- The sacrificial end stop of a robot's elbow: it must survive the drive's full torque, but give way in a crash and be cheap to replace.
- Datum: the mouth of its socket, 20 mm across and 36 deep, at radius 67.5 mm from the elbow axis.
- It meets a fixed sector whose face spans 13 to 29 mm above the datum. A ring closes the space at 29 mm.
- The hub leaves it free to bend sideways above the datum.
- Drive: 1,030 N m at peak.
- Crash: 217 J to absorb, with no more than 36 kN on the hub.
- 150 a year, plus spares.

This pin must be strong enough and no stronger. Peak torque pushes it with 1,030/0.0675 = 15.3 kN.

I let it stand 22 mm out of the socket, so it overlaps the sector by 9 mm and stays 7 mm clear of the ring. The push then acts about 17.5 mm above the mouth and makes 267 N m. On a diameter of 19.96 mm that is 342 MPa, just under the 345 at which S355 bar of this thickness yields.

In a crash the whole section yields at about 460 N m, which is 26 kN at the sector. As the steel work-hardens, that rises toward the 36 kN limit. Bending through some 22° takes up the 217 J.

For that the steel must stay soft: a hardened pin would snap and absorb little. So it is plain bar, turned, parted off at 58 mm and blackened. The 0.04 mm of play leaves room for a bonding compound, and 1 mm chamfers help it in.

The part in FreeCAD (millimetres):

```python
"""Elbow stop pin."""

import FreeCAD as App
import Part
from FreeCAD import Vector

STOP_PIN_D = 20
STOP_PIN_L = 58
STOP_PIN_PLAY = 0.04


def turned(profile):
    """Revolves (radius, z) about z."""
    points = [Vector(r, 0, z) for r, z in profile]
    face = Part.Face(Part.makePolygon(points + points[:1]))
    return face.revolve(Vector(0, 0, 0), Vector(0, 0, 1), 360)


def shaft_profile(d, length):
    r, end = d / 2, length / 2
    return [(0, -end), (r - 1, -end), (r, 1 - end), (r, end - 1), (r - 1, end), (0, end)]


def make_elbow_stop_pin():
    """Bears the drive's peak torque. In a crash it bends 22 degrees at 26 to 36 kN, which takes the loaded arm's 217 J and spares hub, screws and reducer; it is then renewed.
    z = 0 is the pin's middle; the socket's mouth lies at z = 7, and the sector above it."""
    return turned(shaft_profile(STOP_PIN_D - STOP_PIN_PLAY, STOP_PIN_L))


result = make_elbow_stop_pin()
Part.show(result)
```
